A drone's folding boom is locked by a hand-turned sleeve. The sleeve needs something on the boom to pull on, and that is your part.

Measure outward along the boom from the end face of the fixed stub, which is 31.8 mm across. The boom is a ground 25 mm aluminium tube with a 3 mm hole through both walls at 3.25 mm. The sleeve has a square internal thread, right-handed: 35 mm nominal, 5 mm pitch, 32.1 mm inside. Unlocked, it parks on your part by this thread. Screwed home on the stub, its shoulder stops 6.5 mm from the stub's face and presses your part against it. Beyond the shoulder the sleeve is hollow, 28.8 mm across and 6.5 mm deep.

The rotor lifts 64 N, 352 mm from the stub's face, and that bending passes through your part into the boom. It works in rain and grit. 400 a year.

The joint to the boom sets the length. Bending of about 22 N m leaves through a bond on a 25 mm tube, where the shear is M / (π r² L). Over the 6.5 mm between stub and shoulder that would be about 7 MPa. The sleeve's hollow has room for a hub, so I add one, 28 mm across and 6 mm long. The bond grows to 12.5 mm and the shear falls to 3.6 MPa.

Two 3 mm pins through the boom's holes locate the ring while the adhesive cures. They end below the thread's root.

The outside carries the 35 mm square thread with a 31.9 mm root, which leaves 3.4 mm of wall over the 25.1 mm bore. Both ends of the thread are bevelled, so the sleeve finds its start.

Everything but the pin holes is round, so it is turned from 6061-T6 tube and anodised.

CAD program (CadQuery, mm):

```python
"""Thrust ring. z, called u in the names, runs outward along the boom; the stub's end face is at z = 73."""

import cadquery as cq

STUB_D = 31.8
STUB_END = 73
THREAD_D, THREAD_ROOT, THREAD_PITCH, THREAD_GROOVE, THREAD_U = 35, 31.9, 5, 2.65, (47, 59)
BOOM_D = 25
THRUST_END = 79.5  # the open sleeve parks on this ring's thread; screwed home, it draws the ring against the stub
THRUST_HUB = (28, 6)
ROOT_PIN, ROOT_PIN_U = (3, 6), (STUB_END + THRUST_END) / 2  # two spring pins locate the ring on the boom


def square_thread(inner, outer, start, turns):
    """Turns of the sleeve thread's groove, right-handed about z; its middle crosses +x at start."""
    middle = (inner + outer) / 2
    helix = cq.Wire.makeHelix(THREAD_PITCH, THREAD_PITCH, middle)
    turn = cq.Workplane("XZ").moveTo(middle, 0).rect(outer - inner, THREAD_GROOVE).sweep(helix, isFrenet=True)
    return [turn.translate((0, 0, start + k * THREAD_PITCH)) for k in range(turns)]


CRADLE_D = BOOM_D + 0.1
THRUST_TIP = THRUST_END + THRUST_HUB[1]
THRUST_OUTSIDE = [(THRUST_HUB[0] / 2 - 0.3, THRUST_TIP), (THRUST_HUB[0] / 2, THRUST_TIP - 0.3), (THRUST_HUB[0] / 2, THRUST_END),
                  (STUB_D / 2, THRUST_END), (THREAD_D / 2, THRUST_END - 1.6), (THREAD_D / 2, STUB_END + 1.6), (STUB_D / 2, STUB_END)]
THRUST_INSIDE = [(CRADLE_D / 2 + 0.3, THRUST_TIP), (CRADLE_D / 2, THRUST_TIP - 0.3), (CRADLE_D / 2, STUB_END)]

ring = cq.Workplane("XZ").polyline(THRUST_OUTSIDE + THRUST_INSIDE[::-1]).close().revolve(360, (0, 0, 0), (0, 1, 0))
for groove in square_thread(THREAD_ROOT / 2, THREAD_D / 2 + 1, THREAD_U[0] + 4 * THREAD_PITCH, 3):
    ring = ring.cut(groove)
pin = cq.Workplane("YZ", origin=(0, 0, ROOT_PIN_U)).circle(ROOT_PIN[0] / 2).extrude(STUB_D, both=True)

result = ring.cut(pin)
```
